Inside a carrier's nose we need one piece that holds the controllers and backs the plastic shell. 200 a year.

Datum: carrier centre; x across, y forward, z from the floor. Side sheets stand at x = ±298.
- Supports at z = 180, with M4 threads: x = ±80, y = 245; x = ±272, y = 300 and 320.
- Behind the piece, two frame walls at x = ±130 to ±134 rise to z = 280. Their front ends stand at y = 225.
- The shell's recess wall has its inner face at y = 372, is flat to x = ±220 and ends at z = 218, with the nose open below. M4 screws come through it at x = ±170, z = 255 (shell) and x = ±22, z = 244 (a laser scanner, 0.25 kg). Two plugs need 18 mm holes at x = ±11, z = 262.
- A lid rests at z = 286, with M4 screws at x = ±150, y = 356.
- Units: computer 150 x 84 mm, converter 74 x 74, safety relay 68 x 74, circuit board 136 x 100; 1.5 kg together. Their M4 foot screws are 164 mm apart along x for the computer, and 88 mm along y for converter and relay; the board has four M3 screws, 126 x 90 mm apart. A harness runs along each side at x = ±266, and its clips take M4 screws at x = ±284, y = 250.

Leads pass forward into the nose. No screw may need a spanner behind it.

Shelf, shell backing and lid support lie at right angles, so one sheet with two bends makes all three. I laser-cut it from 3 mm DC01 and zinc it.

The floor lies at z = 180 and is 584 mm wide, which fits the four units side by side between the side sheets. The upright stands against the recess wall and is 400 mm wide, inside its flat part. Its top folds back 26 mm at z = 286 as a ledge for the lid.

The loads are only a few kilograms. The 3 mm keeps the upright stiff, because the scanner hangs on it and must stay level.

Self-clinching M4 nuts take the screws of the shell, scanner, lid, harness clips and boxed units, so each is driven from its open side. The board stands on four pressed standoffs. Holes over the supports are 4.5 mm clearance.

Three windows of 44 x 18 mm in the upright, at z = 206, let leads pass forward. They are sized for edge grommets.

The model, in FreeCAD:

```python
"""Front shelf. Origin and z are the brief's, but y runs backward: the nose lies toward -y."""

import math

import FreeCAD as App
import Part
from FreeCAD import Vector

SIDES = (-1, 1)  # left, right
Z = Vector(0, 0, 1)
XY = App.Placement()
XZ = App.Placement(Vector(), App.Rotation(Vector(1, 0, 0), 90))  # normal -y
YZ = App.Placement(Vector(), App.Rotation(Vector(1, 1, 1), 120))  # normal +x
CLEAR = {3: 3.4, 4: 4.5, 5: 5.5, 6: 6.6, 8: 9, 10: 11}  # ISO 273 medium clearance holes
CLINCH = {4: 5.4, 5: 6.4}  # holes for self-clinching nuts
HALF_W = 300
SEAM = 335
TOP = 286
SHELL_T = 3
PANEL_T = 2
RECESS_Y = 375
SHELL_SCREW_X, SHELL_SCREW_Z = 170, 255  # in the recess
COVER_SCREWS = [(s * 272, y) for s in SIDES for y in (-312, -170, 170, 312)] + [(s * 150, e * 356) for s in SIDES for e in SIDES]
BRACKET_SCREW = (22, 244)
SCANNER_PLUGS = [(s * 11, 262) for s in SIDES]
SCANNER_WAY = 18
WALL_T = 4
BASE_X = HALF_W - PANEL_T - WALL_T
WALL_FRONT = -225
SHELF_Z, SHELF_T, SHELF_FLANGE, UPRIGHT_X = 180, 3, 26, 200
POST_Y = 310
POST_W = 40
POST_SCREW_X = 272
POST_SCREWS = [(s * POST_SCREW_X, POST_Y + v * 10) for s in SIDES for v in SIDES]
WALL_SCREWS = [(s * 80, WALL_FRONT - 20) for s in SIDES]
CLIP_X = 266
CLIP_Y = (-250, 0, 194)
CLIP_SCREW = 18
BOXES = {  # shelf or base plate, centre, body, and half the distance of the two foot screws along x and y
    "Computer": ("front", (-15, -294), (150, 84, 50), (82, 0)),
    "Converter": ("front", (125, -286), (74, 74, 32), (0, 44)),
    "Safety relay": ("front", (212, -286), (68, 74, 58), (0, 44)),
    "Fuse holder": ("rear", (-150, 228), (64, 30, 34), (0, 22)),
    "Control fuse": ("rear", (232, 228), (40, 30, 22), (0, 22)),
    "Wi-Fi client": ("rear", (-230, 288), (70, 66, 28), (0, 40)),
    "Bus block": ("rear", (160, 218), (76, 40, 40), (45, 0)),
    "Precharge resistor": ("rear", (172, 251), (50, 16, 16), (31, 0)),
    "First contactor": ("rear", (226, 300), (44, 44, 50), (0, 30)),
    "Second contactor": ("rear", (160, 300), (44, 44, 50), (0, 30)),
    "Charge contactor": ("rear", (-160, 298), (44, 44, 50), (0, 30)),
    "Inertial unit": ("base", (-264, 180), (36, 40, 20), (0, 27)),
    "Brake chopper": ("base", (264, 180), (56, 80, 40), (0, 47)),
}
BOARD_AT = (-182, -286)
BOARD_W = 136
BOARD_L = 100
STANDOFF_D = 4.2
BOARD_HOLES = [(u * (BOARD_W / 2 - 5), v * (BOARD_L / 2 - 5)) for u in SIDES for v in SIDES]
FRONT_WINDOWS = (-170, 0, 80)
WINDOW_Z = 206
SHELF_WAY = (44, 18, 8)


def beside(points, by):
    """The line that runs parallel to a polyline, on its left."""
    ways = [(Vector(*b) - Vector(*a)).normalize() for a, b in zip(points, points[1:])]
    lefts = [Z.cross(way) for way in (ways[0], *ways, ways[-1])]
    return [tuple(Vector(*p) + (a + b) * (by / (1 + a.dot(b))))[:2] for p, a, b in zip(points, lefts, lefts[1:])]


def outline(points, plane=XY):
    """A face through corners (x, y), or (x, y, radius) where they are rounded."""
    corners = [Vector(p[0], p[1], 0) for p in points]
    bends = []
    for k, (point, corner) in enumerate(zip(points, corners)):
        if len(point) == 2:
            bends.append([corner])
            continue
        radius = point[2]
        back = (corners[k - 1] - corner).normalize()
        ahead = (corners[(k + 1) % len(corners)] - corner).normalize()
        half = back.getAngle(ahead) / 2
        reach = radius / math.tan(half)
        middle = corner + (back + ahead).normalize() * (radius / math.sin(half) - radius)
        bends.append([corner + back * reach, middle, corner + ahead * reach])
    edges = []
    for bend, following in zip(bends, bends[1:] + bends[:1]):
        if len(bend) == 3:
            edges.append(Part.Arc(*bend).toShape())
        edges.append(Part.LineSegment(bend[-1], following[0]).toShape())
    return Part.Face(Part.Wire(edges)).transformed(plane.toMatrix())


def both_halves(right):
    return [*right, *[(-p[0], *p[1:]) for p in right[::-1]]]


def folded(points, thickness, radius, plane=XY):
    """The section of a bent sheet: points follow one face, and the metal lies on their left."""
    one, other = list(points), beside(points, thickness)
    for k in range(1, len(points) - 1):
        a, b, c = (Vector(*p) for p in points[k - 1 : k + 2])
        turns_left = (b - a).cross(c - b).z > 0
        one[k], other[k] = (*one[k], radius + thickness * turns_left), (*other[k], radius + thickness * (not turns_left))
    return outline(one + other[::-1], plane)


def holes(points, diameter, plane=XY):
    """Cylinders that rise from a plane, to be cut away."""
    way = plane.Rotation.multVec(Z)
    return [Part.makeCylinder(diameter / 2, RECESS_Y, plane.multVec(Vector(x, y, 0)), way) for x, y in points]


def box_screws(shelf):
    return [(x + s * u, y + s * v) for on, (x, y), _, (u, v) in BOXES.values() if on == shelf for s in SIDES]


def shelf_blank(inner_edge, windows, clip_y):
    """A shelf with the upright that backs the shell's recess and carries a scanner and a service lid."""
    face, wide = SHELL_T - RECESS_Y, BASE_X - 2
    side = App.Placement(Vector(-wide, 0, 0), YZ.Rotation)
    section = folded([(face + SHELF_FLANGE, TOP), (face, TOP), (face, SHELF_Z), (inner_edge, SHELF_Z)], SHELF_T, SHELF_T, side)
    plan = outline(both_halves([(UPRIGHT_X, face - 1), (UPRIGHT_X, face + SHELF_FLANGE + 1), (wide, -POST_Y - POST_W / 2, 5), (wide, inner_edge, 5)]))
    shelf = section.extrude(Vector(2 * wide, 0, 0)).common(plan.extrude(Vector(0, 0, TOP)))

    length, height, radius = SHELF_WAY
    window = both_halves([(length / 2, -height / 2, radius), (length / 2, height / 2, radius)])
    cuts = [outline(window, App.Placement(Vector(x, face, WINDOW_Z), XZ.Rotation)).extrude(Vector(0, SHELF_T, 0)) for x in windows]
    cuts += holes([(x, -y) for x, y in POST_SCREWS], CLEAR[4])
    cuts += holes([(s * (CLIP_X + CLIP_SCREW), clip_y) for s in SIDES], CLINCH[4])
    cuts += holes([(x, y) for x, y in COVER_SCREWS if y < -SEAM], CLINCH[4], App.Placement(Vector(0, 0, TOP - 2 * SHELF_T), App.Rotation()))
    cuts += holes([(s * x, z) for s in SIDES for x, z in ((SHELL_SCREW_X, SHELL_SCREW_Z), BRACKET_SCREW)], CLINCH[4], XZ)
    cuts += holes(SCANNER_PLUGS, SCANNER_WAY, XZ)
    return shelf.cut(cuts)


shelf = shelf_blank(WALL_FRONT - 3, FRONT_WINDOWS, CLIP_Y[0])
shelf = shelf.cut(
    holes(WALL_SCREWS, CLEAR[4])
    + holes(box_screws("front"), CLINCH[4])
    + holes([(BOARD_AT[0] + x, BOARD_AT[1] + y) for x, y in BOARD_HOLES], STANDOFF_D)
)

result = shelf.removeSplitter()
Part.show(result)
```
